A fuse holder swings, drops and is lifted out of this part by an insulated stick. Datum is the swing axis, x away from the insulator, z up.

It bolts to a pad with its face at x = −5: 22 mm round, centred at z = 47, with side flats 14 mm apart and 3 mm deep, and an M8 thread at z = 44. Below the pad, the insulator's rubber comes forward to x = −7.5; it ends at z = 32, with its edge rounded to 3 mm.

The holder has two 10 mm journals ending at y = ±23. Its cheeks fill y = ±14 to ±17.5, with knobs to ±19, and have round ends of 11 mm radius. Contact strips need the space inside ±14.

Closed to hanging is 124°. The holder can also swing 2° past closed, where its cheeks' upper edges, 11 mm from the axis, must be stopped. Hanging, the cheeks' lower edges stand nearly upright, 11 mm behind the axis, and must be stopped there; the blow is about 2.5 J. Only then do flats 5.5 mm from the axis face backwards, and only then may the holder come out, upwards and forwards. Working load on the journals is 175 N. Outdoors; 20,000 a year.

Holding, stopping and releasing all happen at two cheeks, so I cast them in one piece with the mounting plate. The steel is 42CrMo4, hardened to about 30 HRC because the stops take repeated blows. Zinc flake protects it.

The cheeks are 39 mm apart inside and 52 mm outside. Blind slots, 10.4 mm wide, hold the journals: 175 N on two 10 × 3.5 mm bearings is 2.5 MPa. Each slot opens forward above a lip 3 mm over the axis, so a journal must rise about 8 mm before it can leave.

Shoulders stand 0.3 mm outside the cheeks' round ends and begin 7 mm behind the axis. They hold the journals down during the swing, while the flats of a hanging holder pass them. Lugs below the shoulders meet the cheeks' lower edges and stop the drop. The front edge of the roof that joins this part's cheeks stops the swing past closed.

The 4.5 mm mounting plate has two ribs reaching 2.8 mm along the pad's flats, so one M8 screw is enough. The floor of the pad's seat is at z = 33, 3 mm below the pad. With a floor at z = 35.5, the plate would reach x = −7.8 in front of the insulator's rubber and press 0.3 mm into it; at z = 33 it passes under the rubber's rounded edge with over 0.3 mm to spare.

The part in FreeCAD (millimetres):

```python
"""Hinge."""

import math
import FreeCAD as App
import Part
from FreeCAD import Vector

PAD_X = 36
LOWER_PAD = 12
KEY_D, KEY_Z, KEY_FLATS, KEY_L = 22, 15, 14, 3  # the lower pad, whose flats keep the hinge from turning
FOOT_T = 4.5
HINGE_PIN = (41, -32)  # from the housing's lower end
DROPPED = -84
HINGE_GAP, HINGE_W, HINGE_TAB, ROOF_Z, ROOF_T = 39, 52, 22, 25.6, 4
HINGE_CHEEK = [(-8, ROOF_Z + ROOF_T), (-9, 14, 20), (-13.5, 2, 20), (-14, -20, 8), (-6, -28, 6), (12, -28, 10), (12, ROOF_Z + ROOF_T)]
SLOT_W = 10.4
SLOT_SPAN = 47
LIP_Z = 3
MOUTH_Z = 16
STOP_LUG = 20  # its reach along the lower edges of the hanging holder's cheeks
SHOULDER_X, SHOULDER_Z, SHOULDER_PLAY = -7, 15, 0.3  # over the round ends of the holder's cheeks, so that the journals stay down during the swing
GAP = 28
CHEEK_W = 35
CHEEK_R = 11
M8_CLEAR = 9


def profile(*corners, u=Vector(1, 0, 0)):
    """A face through corners (x, z), or (x, z, radius), with x measured along u."""
    points = [u * c[0] + Vector(0, 0, c[1]) for c in corners]
    stops = []
    for i, (corner, p) in enumerate(zip(corners, points)):
        if len(corner) == 2:
            stops.append([p])
            continue
        radius = corner[2]
        a = (points[i - 1] - p).normalize()
        b = (points[(i + 1) % len(points)] - p).normalize()
        half = a.getAngle(b) / 2
        reach = radius / math.tan(half)
        middle = p + (a + b).normalize() * (radius / math.sin(half) - radius)
        stops.append([p + a * reach, middle, p + b * reach])
    edges = []
    for i, stop in enumerate(stops):
        edges.append(Part.LineSegment(stops[i - 1][-1], stop[0]).toShape())
        if len(stop) == 3:
            edges.append(Part.Arc(*stop).toShape())
    return Part.Face(Part.Wire(edges))


def across(face, width):
    """Extrudes a side profile evenly about the middle plane."""
    return face.translated(Vector(0, -width / 2, 0)).extrude(Vector(0, width, 0))


def boss(x, z, d, width):
    return Part.makeCylinder(d / 2, width, Vector(x, -width / 2, z), Vector(0, 1, 0))


def hinge_pockets():
    """The journals' slots and the seat for the pad's flats, open upward; the gap between the cheeks and the slots' mouths, open forward."""
    back, r = PAD_X - HINGE_PIN[0], SLOT_W / 2
    slot = Part.Wire([
        Part.Arc(Vector(-r, 0, 0), Vector(0, 0, -r), Vector(r, 0, 0)).toShape(),
        Part.LineSegment(Vector(r, 0, 0), Vector(r, 0, 90)).toShape(),
        Part.LineSegment(Vector(r, 0, 90), Vector(-r, 0, 90)).toShape(),
        Part.LineSegment(Vector(-r, 0, 90), Vector(-r, 0, 0)).toShape(),
    ])
    slots = across(Part.Face(slot), SLOT_SPAN)
    slots = slots.cut(Part.makeBox(20, CHEEK_W, 200, Vector(-10, -CHEEK_W / 2, -100)))
    flats = KEY_FLATS + 0.1
    seat = Part.makeBox(10, flats, 60, Vector(back - 10, -flats / 2, KEY_Z - KEY_D / 2 - 3 - HINGE_PIN[1]))  # its floor is low enough to clear the insulator's rubber
    gap = Part.makeBox(76, HINGE_GAP, ROOF_Z + 30, Vector(-16, -HINGE_GAP / 2, -30))
    mouths = Part.makeBox(60, SLOT_SPAN, MOUTH_Z - LIP_Z, Vector(0, -SLOT_SPAN / 2, LIP_Z))
    return slots, seat, gap.fuse(mouths).removeSplitter()


def make_hinge():
    back, screw, top, side = PAD_X - HINGE_PIN[0], LOWER_PAD - HINGE_PIN[1], ROOF_Z + ROOF_T, HINGE_W / 2
    ribs = back - KEY_L + 0.2
    hinge = across(profile((ribs, top), (12, top), (back + FOOT_T, top + 5.5, 3), (back + FOOT_T, screw + 13), (ribs, screw + 13)), HINGE_W)
    half = [(side, top - 1), (side, top + 1), (HINGE_TAB / 2, top + 5.5, 8), (HINGE_TAB / 2, screw + 12, 8)]
    tab = profile(*half, *((-y, *rest) for y, *rest in reversed(half)), u=Vector(0, 1, 0))
    hinge = hinge.common(tab.translated(Vector(-20, 0, 0)).extrude(Vector(40, 0, 0)))

    cheek = across(profile(*HINGE_CHEEK), HINGE_W)
    hinge = hinge.fuse(cheek).removeSplitter()
    for z, d, proud in ((0, 14, 0.8), (0, 9, 2.5), (19, 6, 0.7), (-15, 6, 0.7)):
        hinge = hinge.fuse(boss(2 * bool(z), z, d, HINGE_W + 2 * proud))
    hinge = hinge.removeSplitter()
    for pocket in hinge_pockets():
        hinge = hinge.cut(pocket)

    lug_w = (HINGE_GAP - GAP - 1) / 2
    stop = across(profile((0, -CHEEK_R), (STOP_LUG, -CHEEK_R, 1), (STOP_LUG, -30), (0, -30)), lug_w)
    stop = stop.rotated(Vector(0, 0, 0), Vector(0, 1, 0), -DROPPED)
    shoulder = across(profile((SHOULDER_X, -2), (SHOULDER_X, SHOULDER_Z, 1), (-20, SHOULDER_Z), (-20, -2)), lug_w)
    lug = stop.fuse(shoulder).cut(boss(0, 0, 2 * (CHEEK_R + SHOULDER_PLAY), HINGE_W)).common(cheek).removeSplitter()
    for way in (1, -1):  # lugs that stop the dropping holder, and the shoulders above them
        hinge = hinge.fuse(lug.translated(Vector(0, way * (HINGE_GAP + GAP + 1) / 4, 0)))
    hinge = hinge.removeSplitter()

    hole = Part.makeCylinder(M8_CLEAR / 2, FOOT_T + 1, Vector(back, 0, screw), Vector(1, 0, 0))
    return hinge.cut(hole).removeSplitter()


result = make_hinge()
Part.show(result)
```
